- Leads sensor cables through a shuttle's side wall and past a moving roller chain.
- Datum: outer face of the wall, inward positive.
- Wall: 20 mm thick, with a 20.3 mm round hole.
- The chain lies 35 to 52 mm inward at two of the four holes and 59 to 76 mm at the others. Its two strands pass above and below the hole's axis, leaving 11.5 mm above it when the chain is tensioned furthest, and 15 mm below.
- Up to four cables, 3 mm thick, pass through. Each has a 9.5 mm plug already fitted, and a single one must be replaceable.
- Nothing may chafe the cables. No load beyond their weight.
- Dry, dusty, some chain grease.
- 800 a year.

A plain tube does the whole job. Rigid PVC conduit of 20 mm outside diameter fits the wall's hole with 0.3 mm of play for glue, and chain grease does it little harm.

Its wall is 1.5 mm, so the bore is 17 mm. With three 3 mm cables lying in the bottom, a fourth can still be drawn through with its 9.5 mm plug on.

The tube is 80 mm long. It starts flush with the wall's outer face, so nothing stands out there, and ends 4 mm beyond the farther chain, so one length serves all four holes. Its 10 mm radius leaves 5 mm to the lower strand and 1.5 mm to the upper one at full tension.

The pieces are sawn from stock lengths and tumbled, which takes the burr off the ends where cables bend. No flange or clip is needed, because the glued 20 mm in the wall carries the light overhang.

CAD program (CadQuery, mm):

```python
"""Conduit. The wall's outer face is z = 0, and the tube runs inward along -z."""

import cadquery as cq

DUCT_D = 20
DUCT_WALL = 1.5
DUCT_L = 80

conduit = (
    cq.Workplane("XY")
    .circle(DUCT_D / 2)
    .circle(DUCT_D / 2 - DUCT_WALL)
    .extrude(-DUCT_L)
)

result = conduit
```
